The open end of a small air cylinder needs a closure that a technician can take out to change seals. Measure from the shoulder inside the housing.

Above it is a seat of 17.0 mm diameter. A retaining ring 1.0 mm thick has its lower face at 2.65 mm, and it leaves a clear circle of about 10 mm in the middle. The housing's outer face, on which the gripper is mounted, is at 4.75 mm, and nothing may stand above it.

Pressure below is up to 7 bar, with some condensate. At the end of each upward stroke a piston hub of 9 mm diameter lands on the underside and pushes with 115 N. The joint must be tight at 0.3 bar too. Make 1,000 a year.

Nothing moves in this joint, so a plain O-ring of 15 × 1 mm seals it. The groove is 15.4 mm in diameter and 1.35 mm wide. In the 17.0 mm seat that leaves 0.8 mm for a 1 mm cord, enough squeeze to be tight at low pressure.

The disc is 16.94 mm in diameter and 2.6 mm thick, so it has 0.05 mm of play between shoulder and ring. At 7 bar the air lifts it with 0.7 × 227 = 159 N. The thinnest place is the land above the groove, 0.625 mm thick, where this load shears with 159 / (π × 15.4 × 0.625) = 5 MPa. Aluminium 6061-T6 is ample, and anodising protects it from condensate.

A boss 8 mm in diameter and 1.8 mm high stands inside the ring, for pliers to grip. It ends 0.3 mm below the mounting face. Everything is round, so the cap is turned from bar.

CAD program (OpenSCAD, mm):

```openscad
// Cap, with its underside at z = 0, which lies 0.05 above the housing's shoulder when air lifts it against the ring.
//
// CAP_Z and RING_GROOVE_TOP are heights above the lower face of the gripper's jaws, where the shoulder is at 41.95.

$fn = 96;

EDGE = 0.25;
CAP_SEAT_D = 17.0;
RING_GROOVE_TOP = 45.6;
RING_T = 1.0;
CAP_D = CAP_SEAT_D - 0.06;
CAP_Z = 42.0;
CAP_T = RING_GROOVE_TOP - RING_T - CAP_Z;
CAP_GROOVE_D = 15.4;
STATIC_GLAND_W = 1.35;
CAP_EDGE = 0.1;
CAP_BOSS_D = 8.0;  // a hub to grip, inside the ring's lugs
CAP_BOSS_H = 1.8;

module cap_profile() {
    polygon([
        [0, 0],
        [CAP_D / 2 - CAP_EDGE, 0],
        [CAP_D / 2, CAP_EDGE],
        [CAP_D / 2, CAP_T],
        [CAP_BOSS_D / 2, CAP_T],
        [CAP_BOSS_D / 2, CAP_T + CAP_BOSS_H - EDGE],
        [CAP_BOSS_D / 2 - EDGE, CAP_T + CAP_BOSS_H],
        [0, CAP_T + CAP_BOSS_H]
    ]);
}

module cap() {
    rotate_extrude()
        difference() {
            cap_profile();
            translate([CAP_GROOVE_D / 2, (CAP_T - STATIC_GLAND_W) / 2])
                square(STATIC_GLAND_W);
        }
}

cap();
```
